A router's spindle must be squared to the bed by tilting it sideways up to half a degree, then locked; this plate sits between the slide and the spindle clamp and makes that possible. From the plate's centre, the slide behind it is 144 mm wide, has a 5 mm dowel standing 7 mm out at the centre, and M5 threads at ±65 mm across and ±15 mm up. The clamp in front has a foot 118 mm wide and 43 mm high, with M6 threads in its back at ±47 and ±12 mm. Two eccentric discs, 22 mm across, turn on the slide at ±37 mm, 43.5 mm up, and must push the plate's sides down. A 280 N cut acts 164 mm below the centre in any horizontal direction. One per machine, 300 a year.

The plate hangs on the dowel and turns about it, so its centre hole is reamed to 5.02 mm, while the slide screws get 6.2 mm holes. That is 0.6 mm of play at 66.7 mm from the pivot, or half a degree each way. An m6 dowel measures 5.004 to 5.012 mm, so a centre hole of 5.01 mm could be 0.002 mm too tight to turn freely. At 5.02 mm even the thickest dowel has 0.008 mm of play.

It is 12 mm 6061-T6, milled to 144 x 43 mm to match slide and clamp foot. Its upper edge lies 11 mm below the discs, so a 5 mm pin pressed into that edge under each disc bridges the gap. The thickness leaves 3.5 mm of metal either side of a pin.

The clamp is screwed on from behind, with its heads sunk 4.5 mm so the back stays flat. The slide screws stay reachable beside the clamp's foot for locking.

A front-to-back cut gives 280 x 0.164 = 46 N m. Over rows 30 mm apart that is about 770 N a screw.

CAD program (CadQuery, mm):

```python
"""Tram plate. It hangs on a dowel in its middle, and each cam presses one side down by its pin; its wide holes let it tilt half a degree each way. Its back, toward the slide, is at z = 0, and y points up."""

import cadquery as cq

CLEARANCE = {3: 3.4, 4: 4.5, 5: 5.5, 6: 6.6, 8: 9.0}
COUNTERBORE = {3: 6.5, 4: 7.5, 5: 9.5, 6: 11.0, 8: 15.0}
SINK = {3: 3.2, 4: 4.5, 5: 5.5, 6: 4.5, 8: 5.0}  # depth of a head's seat; M6 and M8 are button heads
DOWEL, DOWEL_HOLE, DOWEL_DRILL = (5, 14), 5.02, 4.8  # ISO 2338 m6, up to 5.012; the hole is reamed to turn freely on it
PIN_HOLE = 4.98  # reamed for a dowel that is pressed in
PLATE = 12
SLIDE = (144, 132)
TRAM_HEIGHT, TRAM_SCREWS, TRAM_HOLE, TRAM_SEAT = 43, (130, 30), 6.2, 10.5
CAM_AT = 37
CLAMP_FOOT_SCREWS = (94, 24)


def ream(places, d=DOWEL_HOLE):
    """A blind hole for 7 mm of a dowel or pin."""
    return places.cboreHole(DOWEL_DRILL, d, DOWEL[1] / 2 + 0.5, DOWEL[1] / 2 + 2.5)


part = cq.Workplane("XY").box(SLIDE[0], TRAM_HEIGHT, PLATE, centered=(True, True, False))
part = ream(part.faces("<Z").workplane(origin=(0, 0, 0)))
part = ream(
    part.faces(">Y").workplane(origin=(0, 0, PLATE / 2)).pushPoints([(-CAM_AT, 0), (CAM_AT, 0)]),
    PIN_HOLE,
)
part = (
    part.faces(">Z")
    .workplane(origin=(0, 0, 0))
    .rarray(*TRAM_SCREWS, 2, 2)
    .cboreHole(TRAM_HOLE, TRAM_SEAT, SINK[5], PLATE)
)
part = (
    part.faces("<Z")
    .workplane(origin=(0, 0, 0))
    .rarray(*CLAMP_FOOT_SCREWS, 2, 2)
    .cboreHole(CLEARANCE[6], COUNTERBORE[6], SINK[6], PLATE)
)

result = part
```
